Two doors and a service flap are held shut by magnets, and the doors are also locked. Please design one part, fixed inside each of these three leaves, for the magnet to hold and the lock's tongue to be screwed to.

Take the magnet's axis and the inner face of the leaf's 2 mm skin as datum. The magnet is 18 mm across, pulls 25 N, and its face stops 12 mm behind the skin. On the doors the tongue's base, 34 x 24 x 3 mm, seats at that same depth, 50 mm to the side at the same height. Its two M4 screws are 22 mm apart in line with the magnet. The tongue is on the right of the magnet in one door and on the left in the other. The flap has no tongue.

Flat skin ends 14 mm above the axis, 26 mm below it, and 23 mm from it on the side away from the tongue. A locked door may be pulled with 1000 N at the tongue. Make 120 a year.

Magnet and tongue both meet the part 12 mm behind the skin, so a flat 12 mm plate serves both on one face. It must be magnetic and weldable, which S235 is. The blank is laser-cut, tapped, welded in and powder-coated with its leaf.

It measures 90 x 24 mm. The height matches the tongue's base and stays on the flat skin. The length spans from the magnet to the far end of the tongue's base, with 9 and 5 mm to spare.

Two M4 threads go right through. At 1000 N each screw carries 500 N, or 500 / 8.8 = 57 MPa in its thread. The 2 mm skin alone would give less than three turns.

The threads lie at mid-height, so half a turn makes the plate fit the other door. On the flap the magnet meets it at its middle. The nearer thread starts 10 mm from there, just outside the magnet's 9 mm radius, so one pattern does for all three leaves.

The part in OpenSCAD (millimetres):

```openscad
// Strike. The leaf's skin lies on z = 0, magnet and tongue on z = -12.
// x = 0 is the plate's middle: the magnet's axis is at x = -27 on a door, and at x = 0 on the flap.
// STRIKE_X and LOCK_X run from midway between the two doors to the middles of plate and tongue.

$fn = 96;

STRIKE_L = 90;
STRIKE_W = 24;
STRIKE_T = 12;
STRIKE_X = 55;
LOCK_X = 78;
TONGUE_HOLES = 22;
eps = 0.01;

module drill(d, depth, points) {
    for (p = points)
        translate([p[0], p[1], p[2] - depth - eps])
            cylinder(d = d, h = depth + 2 * eps);
}

module strike() {
    difference() {
        translate([-STRIKE_L / 2, -STRIKE_W / 2, -STRIKE_T])
            cube([STRIKE_L, STRIKE_W, STRIKE_T]);
        drill(4, STRIKE_T, [for (side = [-1, 1]) [LOCK_X - STRIKE_X + side * TONGUE_HOLES / 2, 0, 0]]);
    }
}

strike();
```
